Where a pedal leg of a home exerciser carries its roller, the ends of the axle and the round-ended steel cheeks beside them are bare, and we want a neat cover over each so that clothes and fingers don't meet sheet edges. Measured from a cheek's outer face, a shoulder screw with an 8 mm shank leaves 2.66 mm before its head, which is 13 mm across, or before the washer at the other end, which is 18 mm across; the cheek's end is rounded to 22 mm radius about the same axis. The track runs 40 mm below that axis, the cover carries no load, and 80,000 a year are needed.

With no load to carry, this is a small black ABS moulding, held by the axle screw itself. Its floor is 2.5 mm thick, which fits the 2.66 mm gap without being squeezed, and has an 8.4 mm hole for the shank.

The cover is 47 mm across, so it overlaps the cheek's rounded end by 1.5 mm all round and stays well above the track. It stands 7 mm high. A central recess, 22 mm across at its floor, takes either the screw's head or the washer and nut, so one part serves both ends. The head and the nut still stand proud.

A solid ring round that recess would sink as it cooled. It is therefore hollowed from the back by an annular groove, which leaves walls of about 2.5 mm. Recess and groove open to opposite sides and narrow inward, so the mould parts at the flat back and needs no slides.

The model, in CadQuery:

```python
"""Fork cover."""

import cadquery as cq

THIN_WALL = 2.5
COVER_D = 47

hole = 8.4

r = COVER_D / 2

# A section of (radius, z) revolved about z.
section = (
    cq.Sketch()
    .polygon(
        [
            (hole / 2, 0),
            (13.5, 0),
            (13.9, 4.5),
            (r - 2.8, 3.8),
            (r - 2.4, 0),
            (r, 0),
            (r - 0.5, 6.2),
            (11.5, 7),
            (11, THIN_WALL),
            (hole / 2, THIN_WALL),
            (hole / 2, 0),
        ]
    )
    .vertices(cq.selectors.NearestToPointSelector((r - 0.5, 6.2, 0)))
    .fillet(2)
    .reset()
    .vertices(cq.selectors.NearestToPointSelector((11.5, 7, 0)))
    .fillet(1)
    .reset()
)

result = cq.Workplane("XZ").placeSketch(section).revolve(360, (0, 0, 0), (0, 1, 0))
```
